- Job: skin of a balance's control panel; the user reads the display past it and presses four keys through it.
- Datum: middle of the display window, on the panel's face, which is crowned across at 750 mm radius.
- Recess in the panel: 0.7 mm deep, 174 mm wide at its upper edge (27 mm up), 177.6 mm wide at 43.8 mm down, then bowed to 61.5 mm down at the middle.
- Window pane: 95 x 34 mm, flush with the recess floor; 88 x 27 mm must stay in clear view.
- Keys: 18.5 mm openings at x ±13.25 and ±39.75, 37.5 mm down. The button tops lie 0.45 mm (inner) and 1.45 mm (outer) under the flat plane that touches the crown.
- Switches: 1.6 N, 0.25 mm travel; at most 4 N at the finger.
- Level indicator's raised ring: 14.5 mm across at (66, 0.9).
- Wiped daily with water or ethanol; 4,000 a year.

One sheet of 0.3 mm PETG runs unbroken over all four keys, so there are no gaps round the keys for liquid to enter. It is thin enough to flex over a 0.25 mm switch and forms easily with heat. The total key force still needs a test.

Each key is embossed by 0.5 mm. Its top then stands 0.1 mm proud of the panel, where a gloved finger finds it, and its back clears the buttons by about 0.1 mm at their edges, so no switch is held down. The embossed sides slope about 30° from upright, which lets the film leave the tool.

After forming, a router cuts the outline 0.5 mm inside the recess. It also cuts an 88 x 27 mm opening, so the film laps the pane's edge by 3.5 mm, and a 16 mm hole round the level's ring. The film's face lies 0.4 mm below the panel, which protects its edge from wiping.

The part in OpenSCAD (millimetres):

```openscad
// Overlay.

$fn = 96;
CROWN_FN = 2400;

SLOPE = 18;
CROWN_R = 750;
PANEL_Y = -134.5;
RECESS = 0.7;
FILM_T = 0.3;
OVERLAY_TOP = [86.5, 26.5];
OVERLAY_CORNER = [88.3, -43.3];
OVERLAY_APEX = -61;
OVERLAY_R = 3;
WINDOW_W = 88;
WINDOW_H = 27;
WINDOW_R = 1;
KEY_D = 17.5;
KEY_RISE = 0.5;
KEY_PITCH = 26.5;
KEY_V = -37.5;
KEY_X = [for (k = [0:3]) (k - 1.5) * KEY_PITCH];
WELL = [66, -132.5];
WELL_RING = 14.5;

// What lies more than depth under the panel's face, in the panel's frame.
module crown_form(depth) {
    rotate([90, 0, 0])
        linear_extrude(160, center = true)
            intersection() {
                translate([0, -CROWN_R]) circle(CROWN_R - depth, $fn = CROWN_FN);
                square([210, 50], center = true);
            }
}

// What lies under the overlay's back, or under a face that is lift above it.
module film_form(lift) {
    crown_form(RECESS - lift);
    for (x = KEY_X)
        translate([x, KEY_V, lift - RECESS + KEY_RISE - x * x / (2 * CROWN_R)])
            rotate([0, x / CROWN_R * 180 / PI, 0])
                translate([0, 0, -1.2])
                    cylinder(h = 1.2, r1 = KEY_D / 2 + 0.2 + 0.58 * lift, r2 = KEY_D / 2 - 0.5 + 0.58 * lift);
}

WELL_XV = [WELL[0], (WELL[1] - PANEL_Y - (pow(WELL[0], 2) / (2 * CROWN_R) + RECESS) * sin(SLOPE)) / cos(SLOPE)];
WELL_HOLE = WELL_RING + 1.5;

// The lower edge is an arc through both corners and the apex.
ARC_RISE = OVERLAY_CORNER[1] - OVERLAY_APEX;
ARC_R = (pow(OVERLAY_CORNER[0], 2) + pow(ARC_RISE, 2)) / (2 * ARC_RISE);
ARC_HALF = asin(OVERLAY_CORNER[0] / ARC_R);
ARC_STEPS = 48;

module overlay_plan() {
    xa = OVERLAY_TOP[0];
    va = OVERLAY_TOP[1];
    xb = OVERLAY_CORNER[0];
    vb = OVERLAY_CORNER[1];
    difference() {
        // only the upper corners are rounded
        hull() {
            offset(r = OVERLAY_R) offset(delta = -OVERLAY_R)
                polygon([[xb, vb], [xa, va], [-xa, va], [-xb, vb]]);
            polygon([for (i = [-ARC_STEPS:ARC_STEPS])
                let (a = ARC_HALF * i / ARC_STEPS)
                [ARC_R * sin(a), OVERLAY_APEX + ARC_R * (1 - cos(a))]]);
        }
        offset(r = WINDOW_R)
            square([WINDOW_W - 2 * WINDOW_R, WINDOW_H - 2 * WINDOW_R], center = true);
        translate(WELL_XV) circle(d = WELL_HOLE);
    }
}

module overlay() {
    difference() {
        intersection() {
            linear_extrude(24, center = true) overlay_plan();
            film_form(FILM_T);
        }
        film_form(0);
    }
}

overlay();
```
